This part closes the rear of a spindle motor, holds its rear bearing and houses the lead connections. Datum: housing's rear face, forward positive, in mm.

- Housing: 92 across, bore 75 with a 0.5 chamfer at its mouth, six M4 threads on 82, first 30° from top; keyway 2.6 wide at the bottom, radius 41.
- Bearing 15 × 32 × 9 at −2 to +7. It must slide under an 80 N spring and runs up to 50 K warm.
- Sleeve end at +8.1, sealed by an O-ring 67 × 2. Winding from +13.
- Cover, 70 across, four M3 screws on 44 at 45°; its 31.9 nose enters the bearing bore to −5.
- Connector elbow on top, 25 wide, on a flat 41.5 above the axis; two M3 screws 19 apart at −6. Six leads, up to 2 thick, come down at −5 in a silicone sleeve, 10.9 × 6.4 outside, which keeps them off sharp edges.
- Mated plug, 25 × 10 × 8, with a 3 mm peg; two M3 earth lugs. The stator's half of the plug, 13 × 8 over the peg, comes through on the right, seen from behind.

Fluid spray outside; rubber gaskets, 1 thick, lie under cover and elbow, and the cover's also spans the lead room. 100 a year.

The bearing must slide, but not rattle, hot or cold. In aluminium a 32 mm seat warmed by 50 K would gain about 0.02 mm of play. So the shield is C45 steel, painted outside, with a bore of 32.008. Bore, spigot and shoulder are ground in one holding after turning. The wheel may leave a radius of up to 0.4 between spigot and shoulder, which the housing's chamfer clears.

The flange is 92 across and 10 thick. The spigot is 74.99, and a 67 mm step on it carries the O-ring.

The lead room is milled from behind: 64 across and 10 deep, round a 39 mm square hub whose corners hold the cover's screws. The mated plug is 10 wide, so it just fills the depth and the cover keeps it in. A hole of 3.1 takes its peg. A window of 11 × 18 passes the stator's half. The two earth threads open rearward, within a hex key's reach.

A slot of 11 × 6.5 brings the leads down from the flat on top. A hole at the bottom holds a pressed 2.5 mm dowel, which clocks the shield in the keyway.

CAD program (build123d, mm):

```python
"""Rear shield. Z = 0 is its own rear face, 10 behind the housing's; Z points forward, X up. In the X_... stations the housing's rear face is at -188."""

from dataclasses import dataclass, field
from math import cos, radians, sin
from build123d import *

EDGE = 0.3  # broken edge
LEAD = 0.5  # lead-in on seats and spigots
PILOT_PLAY = 0.01  # ground pilots, spigots and the bores of turning rings, as H6 on h5
JOURNAL_PRESS = 0.003  # inner rings, which locknuts clamp; each is paired with its journal by the bore marked on it, as the fit adds to the preload
FLOAT_PLAY = 0.008  # outer rings that slide in their ground bores as a shaft warms
DOWEL_PRESS = 0.02  # reamed under size
PITCH = {2.5: 0.45, 3: 0.5, 4: 0.7, 5: 0.8}
CLEARANCE = {2.5: 2.9, 3: 3.4, 4: 4.5, 5: 5.5}
COUNTERBORE = {3: 6.2, 4: 7.5}
HANGING = (Align.CENTER, Align.CENTER, Align.MAX)


def polar(radius, angle):
    return radius * cos(radians(angle)), radius * sin(radians(angle))


def bolt_circle(diameter, count, first=0.0):
    return [polar(diameter / 2, first + 360 * k / count) for k in range(count)]


@dataclass
class Turned:
    """Size table of a turned piece. Steps are (diameter, station where it ends), from the rear face forward; a cone has two diameters."""

    rear: float
    outside: list
    inside: list = field(default_factory=list)
    edge: float = EDGE  # chamfer on every outer corner
    leads: dict = field(default_factory=dict)  # other chamfers, by (diameter, station)
    grooves: list = field(default_factory=list)  # (root diameter, from, to)
    recesses: list = field(default_factory=list)  # the same, in the bore

    @property
    def length(self):
        return self.outside[-1][1] - self.rear

    def z(self, station):
        return station - self.rear

    def contour(self, bore=False):
        """(radius, z) along the outside or the bore, with its chamfers."""
        steps, way = (self.inside or [(0, self.outside[-1][1])], -1) if bore else (self.outside, 1)
        sizes = [d if isinstance(d, tuple) else (d, d) for d, _ in steps]
        stations = [self.rear, *(x for _, x in steps)]
        points = []
        for k, (start, end) in enumerate(sizes):
            before = sizes[k - 1][1] if k else start - way * 100
            after = sizes[k + 1][0] if k + 1 < len(sizes) else end - way * 100
            for d, beside, x, inward in ((start, before, stations[k], 1), (end, after, stations[k + 1], -1)):
                rise = way * (d - beside) / 2
                cut = min(self.leads.get((d, x), self.edge), 0.6 * rise) if d and rise > 0 and start == end else 0
                pair = [(d / 2 - way * cut, self.z(x)), (d / 2, self.z(x) + inward * cut)]
                for point in pair[::inward]:
                    if not points or point != points[-1]:
                        points.append(point)
        return points

    def section(self):
        """The half section, ready to be revolved about Z."""
        with BuildSketch(Plane.XZ) as half:
            Polygon(*self.contour(), *reversed(self.contour(bore=True)), align=None)
            for root, start, end in self.grooves:
                with Locations((root / 2, self.z(start))):
                    Rectangle(50, end - start, align=Align.MIN, mode=Mode.SUBTRACT)
            for root, start, end in self.recesses:
                with Locations((0, self.z(start))):
                    Rectangle(root / 2, end - start, align=Align.MIN, mode=Mode.SUBTRACT)
        return half.sketch


@dataclass
class Bearing:
    """Hybrid angular-contact spindle bearing, 15 degrees, class P4, greased for life behind a non-contact seal on each side."""


    series: str
    bore: float
    outer: float
    width: float
    balls: int
    grams: float
    ball: float = 4.8
    race: float = 0.8  # depth of the raceways
    cage: float = 0.8  # its wall
    seal: float = 0.5  # thickness
    seal_gap: float = 0.2  # to the inner ring, and under the face

    @property
    def pitch(self):
        return (self.bore + self.outer) / 2

    @property
    def inner_land(self):
        return self.pitch - self.ball + 2 * self.race

    @property
    def outer_land(self):
        return self.pitch + self.ball - 2 * self.race

    @property
    def journal(self):
        return self.bore + JOURNAL_PRESS


DOWEL_D = 2.5
DOWEL_SEAT = 4
MOTOR = Bearing("7002", 15, 32, 9, 12, 27)
LEAD_SIDE = 90  # the leads leave the winding on the right, seen from behind
MOTOR_D = 92
X_HOUSING_REAR = -188
X_SHIELD_REAR = -198
SHIELD_PILOT_D = 75
X_SHIELD_SPIGOT = -181.5
SEAL_STEP_D, SEAL_STEP_L = 67, 1.5  # a step on each spigot for an O-ring against the sleeve's end
X_SHIELD_INSIDE = X_SHIELD_SPIGOT + SEAL_STEP_L
CASE_SCREW = 4
CASE_SINK = 4.4
CASE_CIRCLE = 82
CASE_HOLES = bolt_circle(CASE_CIRCLE, 6, 30)
CASE_DOWEL = (-CASE_CIRCLE / 2, 0)  # clocks each end shield in a keyway at the bottom of the housing
SHIELD = Turned(
    X_SHIELD_REAR,
    outside=[(MOTOR_D, X_HOUSING_REAR), (SHIELD_PILOT_D - PILOT_PLAY, X_SHIELD_SPIGOT), (SEAL_STEP_D, X_SHIELD_INSIDE)],
    inside=[(MOTOR.outer + FLOAT_PLAY, X_SHIELD_INSIDE)],
    edge=LEAD,
    leads={(MOTOR_D, X_SHIELD_REAR): 1, (SEAL_STEP_D, X_SHIELD_INSIDE): EDGE},
)
COVER_SCREW = 3
COVER_TAP_DEPTH = 7.5
COVER_HOLES = bolt_circle(44, 4, 45)
PAD_H = 41.5
X_LEAD_WAY = -193
LEAD_WAY_L = 11
LEAD_WAY_W = 6.5
ELBOW_SCREW = 3
ELBOW_TAP_DEPTH = 7
X_ELBOW_SCREWS = -194
ELBOW_SCREW_PITCH = 19
ROOM_D, ROOM_DEPTH, ROOM_HUB_W, ROOM_HUB_R = 64, 10, 39, 5
WINDOW_W, WINDOW_L, WINDOW_R, WINDOW_AT = 11, 18, 3.5, 25.5  # passes the stator's plug and earth lug
MOTOR_PLUG_T = 8
MOTOR_PLUG_AT = (ROOM_HUB_W + MOTOR_PLUG_T) / 2
PEG_HOLE_D = 3.1
PEG_HOLE_DEPTH = 3.5
EARTH_R, EARTH_ANGLES = 24, (-90, 0)  # for the supply's earth and the stator core's
EARTH_AT = [polar(EARTH_R, angle) for angle in EARTH_ANGLES]
EARTH_SCREW = 3
EARTH_TAP_DEPTH = 6.5
OUTER_LANE = 29.3


def drilled(diameter, depth, lead=0.0):
    """A hole from the current locations downward, with a chamfer at its mouth."""
    Cylinder(diameter / 2, depth, align=HANGING, mode=Mode.SUBTRACT)
    if lead:
        Cone(diameter / 2, diameter / 2 + lead, lead, align=HANGING, mode=Mode.SUBTRACT)


def pilot_depth(size, depth):
    return depth + 3 * PITCH[size]


def tapped(size, depth):
    """A metric thread and the tap drill's hole beyond it: blind, but for the earth threads, where the drill just comes out at the front."""
    drilled(size, depth)
    drilled(size - PITCH[size], pilot_depth(size, depth))


def front_face(z):
    return Plane.XY.offset(z)


def rear_face(z=0.0):
    return Plane((0, 0, z), x_dir=(1, 0, 0), z_dir=(0, 0, -1))


def radial(radius, z, angle=0.0):
    """Tangent plane of a round piece, looking outward."""
    return Plane((*polar(radius, angle), z), x_dir=(0, 0, 1), z_dir=(*polar(1, angle), 0))


def elbow_pad(z_end):
    """The flat under the connector elbow, from the rear face to z_end."""
    with Locations((PAD_H, 0, 0)):
        Box(MOTOR_D, MOTOR_D, z_end, align=(Align.MIN, Align.CENTER, Align.MIN), mode=Mode.SUBTRACT)


with BuildPart() as shield:
    revolve(SHIELD.section(), Axis.Z)
    with Locations(rear_face()):
        with Locations(*CASE_HOLES):
            drilled(COUNTERBORE[CASE_SCREW], CASE_SINK)
            drilled(CLEARANCE[CASE_SCREW], SHIELD.z(X_HOUSING_REAR))
        with Locations(*COVER_HOLES):
            tapped(COVER_SCREW, COVER_TAP_DEPTH)
    with BuildSketch():  # terminal room
        Circle(ROOM_D / 2)
        RectangleRounded(ROOM_HUB_W, ROOM_HUB_W, ROOM_HUB_R, mode=Mode.SUBTRACT)
    extrude(amount=ROOM_DEPTH, mode=Mode.SUBTRACT)
    with BuildSketch():
        with PolarLocations(WINDOW_AT, 1, LEAD_SIDE):
            RectangleRounded(WINDOW_W, WINDOW_L, WINDOW_R)
    extrude(amount=SHIELD.length, mode=Mode.SUBTRACT)
    with Locations(*(Pos(*p) * rear_face(ROOM_DEPTH).location for p in EARTH_AT)):
        tapped(EARTH_SCREW, EARTH_TAP_DEPTH)
    with Locations(Pos(-MOTOR_PLUG_AT, 0) * rear_face(ROOM_DEPTH).location):
        drilled(PEG_HOLE_D, PEG_HOLE_DEPTH)
    with Locations(front_face(SHIELD.z(X_HOUSING_REAR))):
        with Locations(CASE_DOWEL):
            drilled(DOWEL_D - DOWEL_PRESS, DOWEL_SEAT)
    elbow_pad(SHIELD.length)
    with Locations(radial(PAD_H, SHIELD.z(X_ELBOW_SCREWS))):
        with GridLocations(0, ELBOW_SCREW_PITCH, 1, 2):
            tapped(ELBOW_SCREW, ELBOW_TAP_DEPTH)
    with BuildSketch(radial(PAD_H, SHIELD.z(X_LEAD_WAY))):
        SlotOverall(LEAD_WAY_L, LEAD_WAY_W, rotation=90)
    extrude(amount=OUTER_LANE - PAD_H, mode=Mode.SUBTRACT)

result = shield.part
```
